We need a landing runner for a crop-spraying drone, two to a craft and 600 a year. Two clamps, each 30 mm long and bored for 12 mm, grip it 107 mm to either side of its middle. A foam foot 110 mm long with an 11.5 mm bore is pushed on at each end, its outer face 269 mm from the middle. In the worst landing each foot takes 232 N upward, possibly at its very tip. Crop chemicals and wet ground reach it, and weight counts.

The clamps and feet want a plain round runner, so I saw it from drawn tube and anodise it. Only alloy, wall and length are left to settle.

The worst load acts at the tip of a foot, 269 - 107 = 162 mm beyond the clamp's middle, where the leg bears: 232 x 0.162 = 38 N m. A 12 x 1.5 mm tube has a section modulus of 116 mm³, so it sees about 324 MPa. That is past the yield of 6061-T6, but well inside that of 7075-T6, which I choose.

At 530 mm long, the tube ends 4 mm short of each foot's outer face, so that foam and not a metal edge meets the ground. Chamfers of 0.5 mm help the tight feet on. There are no cross holes, as they would weaken it for nothing.

The part in build123d (millimetres):

```python
"""Skid. One end is at z = 0, so the middle, from which clamps and feet are placed, is at z = 265."""

from build123d import *

UP = (Align.CENTER, Align.CENTER, Align.MIN)
LEAD_IN = 0.5
GEAR_D = 12
GEAR_WALL = 1.5
SKID_L = 530


def make_tube(d, wall, length, *cross_holes):
    """A tube along z, with a lead-in at each end; a cross hole is (z, diameter, the directions of the walls that it passes)."""
    with BuildPart() as tube:
        Cylinder(d / 2, length, align=UP)
        chamfer(tube.edges().filter_by(GeomType.CIRCLE), LEAD_IN)
        Hole(d / 2 - wall)
        for z, hole, angles in cross_holes:
            with Locations(*[Rot(0, 0, angle) * Location((d / 2, 0, z), (0, 90, 0)) for angle in angles]):
                Hole(hole / 2, d / 2)
    return tube.part


result = make_tube(GEAR_D, GEAR_WALL, SKID_L)
```
